- One of two parallel rods that carry the tool plate of an air cylinder through a 75 mm stroke.
- Datum: the plate's back face; distances toward the cylinder in mm.
- Plate: a 7 mm hole, 4.2 deep from the datum, locates the rod. An M5 bolt comes through it and ends 5.8 past the datum.
- Bushes: two, sized to 10 H7 and 10 long. Fully out they lie at 80 to 90 and 119.5 to 129.5, and both must still carry. Drawn back they lie 75 nearer. Running play 0.04.
- Load per rod: 18.5 N sideways, 8 in front of the datum. There the sag may be 0.3, of which play takes up to 0.16.
- Up to 500 mm/s in greased sintered bronze, dry halls.
- Free length behind the datum: 147.
- Quantity: 24,000 a year.

Stiffness sets the diameter. Play leaves 0.14 mm for bending, and a 10 mm steel rod bends 0.07 mm with the load 93 mm from the middle of the front bush. An 8 mm rod would bend 0.17 mm. Stress is low, 18.5 x 93 / 97 = 18 MPa, so plain C45 is enough.

The rod is turned at both ends, ground to 9.92 mm and hard chromed 0.02 mm thick. It finishes at 9.96 mm, with a hard surface for the bronze.

It reaches 131.5 mm behind the plate. Less the 0.8 mm end chamfer, the full diameter passes the deep bush by 1.2 mm when fully out. A 6.96 mm spigot locates it in the plate. At 3.8 mm long the spigot stops short of the bolt head, so the bolt pulls the shoulder tight. The M5 thread is 11 mm deep, for 9.6 mm of bolt.

The part in CadQuery (millimetres):

```python
"""Guide rod. The end of the spigot that sits in the plate is at z = 0."""

from math import radians, tan
import cadquery as cq

M5 = 5
TAP_DRILL = {M5: 4.2}
DRILL_POINT = 118
EDGE_BREAK = 0.3
BODY_L = 108
GUIDE_D = 10
PLATE_GAP = 5
SPIGOT_D, SPIGOT_PLAY, SPIGOT_L = 7, 0.04, 3.8  # stops short of the bolt's head
GUIDE_TAIL = 18.5  # stands out of the rear when retracted
GUIDE_L = SPIGOT_L + PLATE_GAP + BODY_L + GUIDE_TAIL
GUIDE_PLAY, CHROME = 0.04, 0.02  # play in the sized bushes after plating
GUIDE_GROUND_D = GUIDE_D - GUIDE_PLAY - 2 * CHROME
GUIDE_THREAD, GUIDE_DRILLED, TAIL_CHAMFER = 11, 12.5, 0.8


def point_length(d):
    """Height of a twist drill's point."""
    return d / 2 / tan(radians(DRILL_POINT / 2))


def turned(*outline):
    """A solid of revolution about z from its half section (radius, z)."""
    return cq.Workplane("XZ").polyline(outline).close().revolve(360, (0, 0), (0, 1))


def drilling(d, depth, wide, wide_depth):
    """The room of a blind hole along +z: drilled d, tapped or reamed to wide."""
    r, big = d / 2, wide / 2
    return turned((0, 0), (big, 0), (big, wide_depth), (r, wide_depth), (r, depth), (0, depth + point_length(d)))


r, spigot, c = GUIDE_GROUND_D / 2, (SPIGOT_D - SPIGOT_PLAY) / 2, EDGE_BREAK
thread = drilling(TAP_DRILL[M5], GUIDE_DRILLED, M5, GUIDE_THREAD)
rod = turned((0, 0), (spigot - c, 0), (spigot, c), (spigot, SPIGOT_L), (r - c, SPIGOT_L), (r, SPIGOT_L + c),
             (r, GUIDE_L - TAIL_CHAMFER), (r - TAIL_CHAMFER, GUIDE_L), (0, GUIDE_L))

result = rod.cut(thread)
```
